In a robot's wrist a 30 mm shaft runs in two ball bearings that share one bore. Something has to keep the outer bearing from leaving it.

Requirements, measured from the shaft's axis and the housing's end face:
- The bearing is 55 mm outside, and its end lies flush with the housing's face.
- Only its outer ring may be touched; everything within 47 mm diameter turns or is a seal.
- The housing's face is machined to 82 mm diameter and has four M5 threads on a 68 mm circle.
- A bevel gear pushes the shaft outward with up to 330 N.
- It runs in grease, in a closed housing.
- One per robot, 40 a year.

A flat ring does this job, so it is laser cut from 3 mm mild steel, tumbled and blackened. No turning is needed, because nothing runs on it and the screws locate it well enough.

The 48 mm hole clears the turning parts and leaves a lip of 3.5 mm on the bearing's 55 mm outer ring. The outside is 80 mm, just inside the machined face.

Four 5.5 mm holes take M5 screws, each loaded with about 83 N. If only the screw circle held the ring, 330 N at the bearing would bend it over some 8 mm. That gives roughly 11 MPa, so 3 mm is ample and still easy to keep flat.

CAD program (CadQuery, mm):

```python
"""Bearing cap."""

import cadquery as cq

CLEAR = {3: 3.4, 4: 4.5, 5: 5.5, 6: 6.6, 8: 9, 10: 11, 12: 13.5, 16: 17.5, 20: 22, 24: 25}
CAP_THICK = 3

cap = (
    cq.Workplane("XY")
    .circle(80 / 2)
    .circle(48 / 2)
    .extrude(CAP_THICK)
)

CAP_HOLES = (
    cq.Workplane("XY")
    .polarArray(68 / 2, 45, 360, 4)
    .circle(CLEAR[5] / 2)
    .extrude(CAP_THICK)
)

result = cap.cut(CAP_HOLES)
```
